The camera head of a drone needs a front that looks like dark glass, with three lenses in it, one real and two for looks.

Work from the centre of the seat, with x across, y up and z forward (mm). The seat lies in an ABS housing, in a recess of 26.8 x 17.6 with corner radius 1.9, and 1.45 deep. The real lens stands at (7.3, 0). Its barrel is 6.2 across and its front reaches z 0.7. The plate must keep out of its picture. The two dummy lenses stand on the same seat at (−7.8, 5) and (−7.8, −5), each 4.0 across and 1.25 high.

Lenses should lie below the surface, as the head may touch the ground. The plate carries no load. 100,000 a year.

Gloss comes from the tool here: ABS in a polished two-plate mould needs no paint, and it glues to the ABS housing.

The plate is 26.6 x 17.4 mm, 0.1 mm clear all round, and 1.3 mm thick. Its face then lies 0.15 mm behind the housing's rim, which takes the scratches. The real lens ends 0.6 mm below the face and the dummies 0.05 mm.

A plain hole round a sunken lens could cut into a wide picture. So the 6.4 mm hole opens in a stepped cone to 9.6 mm at the face. Seen from the middle of the lens, the plate's edges stay within about 9 degrees of the seat's plane. The dummies sit in 4.1 mm holes with cones that open to 6 mm, which makes the three look related.

The model, in build123d:

```python
"""Faceplate. z = 0 is its back; the stepped cones frame the three lenses."""

import math
from build123d import *

WALL = 1.2
PLAY = 0.1
CAMERA_W = 29.4
CAMERA_H = 20.2
MAIN_LENS, DUMMY_LENSES = (7.3, 0), [(-7.8, 5), (-7.8, -5)]


def oblong(x0, x1, y0, y1, r=0):
    return [(x0, y0, r), (x1, y0, r), (x1, y1, r), (x0, y1, r)]


def outline(points, inset=0.0, z=0.0, plane=Plane.XY):
    """The sketch through corners (x, y, radius), moved inward by inset, at height z over the plane."""
    if sum(a[0] * b[1] - a[1] * b[0] for a, b in zip(points, points[1:] + points[:1])) < 0:
        points = points[::-1]
    corners, runs = [Vector(p[0], p[1], z) for p in points], []
    for k, corner in enumerate(corners):
        come, go = (corner - corners[k - 1]).normalized(), (corners[(k + 1) % len(corners)] - corner).normalized()
        turn = math.atan2(come.cross(go).Z, come.dot(go))
        inward = Vector(0, 0, 1).cross(come + go).normalized()
        corner = corner + inward * (inset / math.cos(turn / 2))
        if len(points[k]) > 2 and points[k][2]:
            radius = max(points[k][2] - inset * math.copysign(1, turn), 0.2)
            reach, rise = radius * math.tan(abs(turn) / 2), math.copysign(radius / math.cos(turn / 2) - radius, turn)
            runs.append([corner - come * reach, corner + inward * rise, corner + go * reach])
        else:
            runs.append([corner])
    edges = []
    for run, following in zip(runs, runs[1:] + runs[:1]):
        edges += [Edge.make_three_point_arc(*run)] if len(run) > 1 else []
        edges.append(Edge.make_line(run[-1], following[0]))
    return plane * Face(Wire(edges))


def turned(profile, at=(0, 0), plane=Plane.XY):
    """A profile of corners (radius, height, corner radius) turned about the plane's normal through at."""
    return plane * (Pos(*at) * Solid.revolve(outline(profile, plane=Plane.XZ), 360, Axis.Z))


CAMERA_FACE = oblong(-CAMERA_W / 2, CAMERA_W / 2, -CAMERA_H / 2, CAMERA_H / 2, 3.2)

with BuildPart() as plate:
    extrude(outline(CAMERA_FACE, 1.4), WALL + PLAY)
    add(turned([(0, -1), (3.2, -1), (3.2, 0.75), (3.9, 0.95), (3.9, 1.1), (4.8, 1.1), (4.8, 2), (0, 2)], MAIN_LENS), mode=Mode.SUBTRACT)
    add([turned([(0, -1), (2.05, -1), (2.05, 0.75), (3, 1.15), (3, 2), (0, 2)], at) for at in DUMMY_LENSES], mode=Mode.SUBTRACT)

result = plate.part
```
